This is the floor of a benchtop shaker; drive, electrics and feet hang on it. Datum: x from the centre plane, y rearward, z up from the bench. Underside at z 19.5.

- Feet, M5: (±168; 130, 620).
- Case sides, M4 from below: (±213; 150, 340, 535).
- Drive, M6 from below: (±40, 255), (±62, 378). Motor bracket, M4: (−167, −133; 181, 285).
- Console stays, M4: (±157; 40, 58).
- Supply, M3: (90; 452.5, 507.5). Relays, M4: (60; 581, 629), (110; 570, 630). Board, M3: (−175, −45; 566, 632). Earth studs, M4: (150, 166, 182; 572).
- Sockets face rearward at y 648, at (x, z): mains (150, 55), 27.5 × 31.5, with M3 screws at x 132 and 168; USB (−145, 39); serial (−90, 40); drain, M12 (0, 46). Rear cover, M4: (±183, 55).
- Nine cable-tie saddles, 5 mm holes.
- Load: 43 kg, plus 100 N rotating at 500 rpm.
- Cooling air from below; IP 30.
- 1,500 a year.

Everything heavy is bolted to one plane, and the sockets need a second plane at right angles to it. One sheet with a single bend gives both. I take 3 mm DC01, laser-cut, bent and zinc-plated, because the drive's rotating force passes through this floor to the feet.

The rear edge turns up to z 88, which leaves metal above the mains cut-out, whose top is at z 71. At 3 mm the flange also takes the inlet's M3 threads directly, six turns of them. Most other threads are self-clinching nuts, so screws can be driven from one side. Drive, stays and supply have threads of their own, so they get plain clearance holes.

The outline narrows in steps to follow the console, the sides and the rear bay, and its free corners have 2 mm radii. Two rows of sixteen slots let in cooling air, one just in front of the supply. They are 2.2 mm wide, under the 2.5 mm probe of IP 30.

The part in CadQuery (millimetres):

```python
"""Pan."""

from math import cos, radians, sin, sqrt, tan
import cadquery as cq

HANDS = (-1, 1)
CLEAR = {3: 3.4, 4: 4.5, 5: 5.5, 6: 6.6}  # clearance holes
CLINCH = {3: (4.2, 6.3, 1.5), 4: (5.4, 7.9, 2), 5: (6.4, 8.7, 2), 6: (8.7, 11, 4)}  # self-clinching nuts: shank, body, height
SHEET, PLATE = 1.5, 3
HALF, FLOOR, SILL = 230, 18, 102
BEVEL_HIGH = 12
SEAM_Y, SEAM_LEAN = 121, 13
CREST_Y, CREST_Z, TOWER_DEEP, LEAN = 507, 429, 100, 7.5
BACK_Y, BACK_HALF, LEG_X = 649.5, 195, 174  # rear bay
PAN_Z, PAN_HALF, PORT_TOP = FLOOR + SHEET, 222, 88
PAN_TOP, PORT_Y = PAN_Z + PLATE, BACK_Y - SHEET
FOOT_X = 168
FOOT_Y = (130, 620)
TUB_Y = 324
TUB_Z = 95.5
TUB_FALL = 1
SUMP_DEEP = 3
DRAIN_Y = 475
PIPE_DROP = 44
PIPE_RUN = 60
HOSE_FREE = 84
OUTLET = 12
MOTOR = (-150, 233)
NOSE = (76, -139)
NOSE_FOOT = -24
CORNER_FOOT = 31
PCB = 1.6
STAY_X = 157
STAY_Y = 22
MAIN_AT = (-110, PORT_Y - PLATE - 46, PAN_Z + 12)
MAIN_HOLES = (130, 66)
USB_X = -35
SERIAL_X = 20
SUPPLY_AT = (90, 480, PAN_TOP)
RELAY_AT, SAFETY_AT, SAFETY_HOLES, INLET_AT = (60, 605, PAN_TOP), (110, 600, PAN_TOP), 60, (150, PORT_Y, 55)
EARTH_X = (182, 166, 150)
EARTH_Y = 572


def tower_y(z):
    return CREST_Y - (CREST_Z - z) * tan(radians(LEAN))


def seam_y(z):
    return SEAM_Y - (SILL - z) * tan(radians(SEAM_LEAN))


def square_of(centre, wide, deep):
    return [(centre[0] + i * wide / 2, centre[1] + j * deep / 2) for i in HANDS for j in HANDS]


def both(half):
    """A symmetric outline from its right half."""
    return [*half, *((-x, y) for x, y in reversed(half))]


# height of the drain hose where it leaves through the rear
HOSE_Z = (
    TUB_Z
    - (DRAIN_Y - TUB_Y + PIPE_RUN + HOSE_FREE / 2) * sin(radians(TUB_FALL))
    + (SHEET - SUMP_DEEP - PIPE_DROP) * cos(radians(TUB_FALL))
)
FEET = [(s * FOOT_X, y) for s in HANDS for y in FOOT_Y]
SIDE_SCREWS = [(s * 213, y) for s in HANDS for y in (150, 340, 535)]
STAY_SCREWS = [(s * STAY_X, STAY_Y + dy) for s in HANDS for dy in (18, 36)]
BASE_HOLES = [(s * x, y) for s in HANDS for x, y in ((40, 255), (62, 378))]
MOUNT_SCREWS = square_of(MOTOR, 34, 104)
SUPPLY_SCREWS = [(SUPPLY_AT[0], SUPPLY_AT[1] + s * 27.5) for s in HANDS]
RELAY_SCREWS = [(RELAY_AT[0], RELAY_AT[1] + s * 24) for s in HANDS]
SAFETY_SCREWS = [(SAFETY_AT[0], SAFETY_AT[1] + s * SAFETY_HOLES / 2) for s in HANDS]
INLET_SCREWS = [(INLET_AT[0] + s * 18, INLET_AT[2]) for s in HANDS]
BOARD_POSTS = square_of(MAIN_AT, *MAIN_HOLES)
EARTH_STUDS = [(x, EARTH_Y) for x in EARTH_X]
LEG_SCREWS = [(s * (LEG_X + 9), INLET_AT[2]) for s in HANDS]
PAN_TIES = [(190, 160), (190, 265), (190, 370), (190, 475), (-120, 75), (-192, 175), (-192, 295), (-175, 430), (25, 555)]


def floor_plane():
    return cq.Workplane("XY", origin=(0, 0, PAN_Z))


def rear_plane():
    return cq.Workplane("XZ", origin=(0, PORT_Y, 0))


def port(x, z, wide, high, r):
    """A rounded opening in the rear flange."""
    return rear_plane().center(x, z).rect(wide, high).extrude(PLATE).edges("|Y").fillet(r)


bay, cheek = BACK_HALF - 3.5, HALF - 2.5
seam, step = seam_y(FLOOR + BEVEL_HIGH) - 0.5, tower_y(PAN_Z) + TOWER_DEEP - 0.5
bend_y, bend_z = PORT_Y - 2 * PLATE, PAN_Z + 2 * PLATE  # centre of the bend

# floor, up to the bend
pan = (
    floor_plane()
    .polyline(both([
        (NOSE[0] - 1, NOSE_FOOT + 5), (cheek, CORNER_FOOT + 4), (cheek, seam), (PAN_HALF, seam),
        (PAN_HALF, step), (bay, step), (bay, bend_y),
    ]))
    .close()
    .extrude(PLATE)
    .edges("|Z and (not >Y)")
    .fillet(2)
)

# rear flange, with an inside radius of PLATE
outer, inner = 2 * PLATE / sqrt(2), PLATE / sqrt(2)
flange = (
    cq.Workplane("YZ")
    .moveTo(bend_y, PAN_Z)
    .threePointArc((bend_y + outer, bend_z - outer), (PORT_Y, bend_z))
    .lineTo(PORT_Y, PORT_TOP)
    .lineTo(PORT_Y - PLATE, PORT_TOP)
    .lineTo(PORT_Y - PLATE, bend_z)
    .threePointArc((bend_y + inner, bend_z - inner), (bend_y, PAN_TOP))
    .close()
    .extrude(bay, both=True)
)
pan = pan.union(flange)

# cooling air, IP 30
for x, y in ((SUPPLY_AT[0], 410), (0, 90)):
    pan = pan.cut(floor_plane().center(x, y).rarray(7, 1, 16, 1).slot2D(24, 2.2, 90).extrude(PLATE))

pan = (
    pan
    .cut(port(INLET_AT[0], INLET_AT[2], 27.5, 31.5, 2))  # IEC 60320 C14 with a fuse drawer
    .cut(port(MAIN_AT[0] + USB_X, MAIN_AT[2] + PCB + 6, 15, 14, 1.5))  # USB type B
    .cut(port(MAIN_AT[0] + SERIAL_X, MAIN_AT[2] + PCB + 6.5, 34, 15, 1.5))  # D-sub, nine pins
    .cut(rear_plane().center(0, HOSE_Z).circle(OUTLET / 2 + 0.25).extrude(PLATE))
)

# holes in the floor
for places, d in (
    (SIDE_SCREWS + MOUNT_SCREWS + RELAY_SCREWS + SAFETY_SCREWS, CLINCH[4][0]),
    (FEET, CLINCH[5][0]),
    (EARTH_STUDS, 4),
    (STAY_SCREWS, CLEAR[4]),
    (SUPPLY_SCREWS, CLEAR[3]),
    (BASE_HOLES, CLEAR[6]),
    (BOARD_POSTS, 4.2),
    (PAN_TIES, 5),
):
    pan = pan.cut(floor_plane().pushPoints(places).circle(d / 2).extrude(PLATE))

# holes in the rear flange
for places, d in ((LEG_SCREWS, CLINCH[4][0]), (INLET_SCREWS, 3)):
    pan = pan.cut(rear_plane().pushPoints(places).circle(d / 2).extrude(PLATE))

result = pan
```
